Each suction cup on a glass-lifting frame can yield 10 mm on a sliding stem, and this part carries the stem's bushes. It is fixed in a 28.4 mm hole in the frame's 4 mm sheet. Two bushes go in end to end, each 25 mm long and 23 mm outside. A spring of 29 mm inside diameter surrounds the part in front of the sheet. The cup weighs on the stem with 490 N, about 69 mm in front of the front bush's middle. A cup may also touch the glass with only its rim, 125 mm off the stem's axis, and must still slide back. The front end stops the cup, and the rear end stops the stem's head. Four per machine make 240 a year.

The rim contact sets the length. A push 125 mm off the axis wedges the stem once friction passes length / 250. One 25 mm bush would jam at 0.1, about what a dry composite bush has; two reach 51 mm and slide up to 0.2. So the guide is 52 mm long, with 1 mm between the bushes and 0.5 mm beyond each.

Sideways, the 490 N becomes about 1.8 kN on the front bush, or 3.6 MPa, which is light.

I turn a plain sleeve from S235 bar, which welds well. Its 28 mm outside enters the sheet's hole and clears the spring, and leaves a 2.5 mm wall round the 23 mm bore. Welding would distort so thin a wall, so the bore is reamed afterwards and the bushes then pressed in. Both ends are faced square because they serve as stops.

The part in CadQuery (millimetres):

```python
"""Stem guide."""

import cadquery as cq

LEAD_IN = 0.5
BUSH_OUT = 23
BUSH_L = 25
HUB_D = 28
GUIDE_L = 2 * BUSH_L + 2  # two bushes, so that a cup still slides when only its rim touches


def ring(outside, bore, low, high, edge=LEAD_IN):
    """A plain ring with its four edges broken."""
    return (
        cq.Workplane("XY", origin=(0, 0, low))
        .circle(outside / 2)
        .circle(bore / 2)
        .extrude(high - low)
        .faces("<Z or >Z")
        .edges()
        .chamfer(edge)
    )


guide = ring(HUB_D, BUSH_OUT, 0, GUIDE_L)

result = guide
```
